Please design one small gear that serves two drives of a ball-throwing robot. Both motors have a 5 mm shaft, 15 mm long, 4.5 mm over its flat; the flat starts 3 mm from the motor's face.

Distances from the motor's face: in the first drive it meshes with a fixed acetal sector of 100 teeth, 60 mm away between axes, whose teeth lie from 9.5 to 16.5 mm. In the second it turns an acetal ring of 80 teeth, 50 mm away, whose teeth lie from 9 to 17 mm. Both have module 1 and a 20° pressure angle. In the first drive a mounting plate fills the first 3 mm, and a fixed deck begins at 16.5 mm. In the second the mounting plate fills 2 mm, and the plate that carries the ring begins at 17 mm.

The worst load is 1.8 N m on the 100-tooth sector. The gear reverses all the time, must not work loose and gets no oil. Two per robot, 8,000 a year.

Both centre distances give the same answer: 20 teeth of module 1. One mould then serves both drives.

The mating gears are acetal, so I choose nylon, PA6; unlike plastics run together with less wear when dry. The tooth force is 1.8 N m / 50 mm = 36 N. The face is 8 mm wide and overlaps the sector by 6 mm, which gives about 19 MPa at the root.

A hub 3.5 mm long lengthens the bore to 11.5 mm. The gear then fills 4 to 15.5 mm from the motor's face, 1 mm clear of plate and deck in the first drive, and with more room in the second. The bore has the shaft's flat and is 0.08 mm undersize, so it presses on and has no play when the drive reverses. A cone at the hub's end leads the shaft in.

A ring-shaped recess from the toothed end leaves walls of about 2 mm round bore and teeth and a 2.5 mm web, so that the gear cools evenly and stays round.

The part in FreeCAD (millimetres):

```python
"""Pinion. Its toothed end lies on z = 0, 15.5 mm from the motor's face; z runs toward the motor, so the hub faces it."""

import math
import FreeCAD as App
import Part
from FreeCAD import Vector

WALL = 2.5
FINE = 0.6
PRESS = 0.08  # interference of a press fit in a moulding
MODULE = 1
PINION_TEETH = 20
BACKLASH = 0.15
PINION_FACE = 8
PINION_HUB = 3.5
MOTOR_SHAFT = (5, 4.5, 15)


def polar(r, angle):
    return Vector(r * math.cos(math.radians(angle)), r * math.sin(math.radians(angle)), 0)


def turned(corners):
    """A profile of (r, z) corners turned about Z."""
    points = [Vector(r, 0, z) for r, z in corners]
    face = Part.Face(Part.makePolygon(points + points[:1]))
    return face.revolve(Vector(0, 0, 0), Vector(0, 0, 1), 360)


def flatted(d, over_flat, start, end):
    """A shaft with a flat toward +x, or its bore."""
    shaft = Part.makeCylinder(d / 2, end - start, Vector(0, 0, start))
    return shaft.cut(Part.makeBox(d, 2 * d, end - start, Vector(over_flat - d / 2, -d, start)))


def teeth(module, count, numbers, backlash=BACKLASH):
    """The edges of 20 degree involute teeth, from root to root; tooth 0 points along +x."""
    pitch = module * count / 2
    base, root, tip = pitch * math.cos(math.radians(20)), pitch - 1.25 * module, pitch + module

    def involute(a):
        return math.tan(a) - a

    def half(r):
        return math.degrees((math.pi * module / 2 - backlash) / (2 * pitch)
                            + involute(math.radians(20)) - involute(math.acos(min(base / r, 1))))

    edges = []
    for k in numbers:
        middle = 360 * k / count
        rising, falling = [[polar(r, middle + side * half(r)) for r in (root, pitch, tip)] for side in (-1, 1)]
        if edges:
            edges.append(Part.makeLine(edges[-1].valueAt(edges[-1].LastParameter), rising[0]))
        edges += [
            Part.Arc(*rising).toShape(),
            Part.makeLine(rising[2], falling[2]),
            Part.Arc(*falling[::-1]).toShape(),
        ]
    return edges


def gear(module, count, backlash=BACKLASH):
    edges = teeth(module, count, range(count), backlash)
    first, last = edges[0], edges[-1]
    edges.append(Part.makeLine(last.valueAt(last.LastParameter), first.valueAt(first.FirstParameter)))
    return Part.Face(Part.Wire(edges))


def make_pinion():
    d, flat, _ = MOTOR_SHAFT
    top = PINION_FACE + PINION_HUB
    pinion = gear(MODULE, PINION_TEETH).extrude(Vector(0, 0, PINION_FACE))
    pinion = pinion.cut(turned([(4.6, -1), (7, -1), (6.8, PINION_FACE - WALL), (4.8, PINION_FACE - WALL)]))
    hub = Part.makeCone(9.4 / 2 + PINION_HUB * math.tan(math.radians(FINE)), 9.4 / 2, PINION_HUB, Vector(0, 0, PINION_FACE))
    pinion = pinion.fuse(hub).removeSplitter()
    pinion = pinion.cut(flatted(d - PRESS, flat - PRESS, 0, top))
    pinion = pinion.cut(Part.makeCone(0, 3.3, 3.3, Vector(0, 0, top - 3.3)))
    return pinion.removeSplitter()


result = make_pinion()
Part.show(result)
```
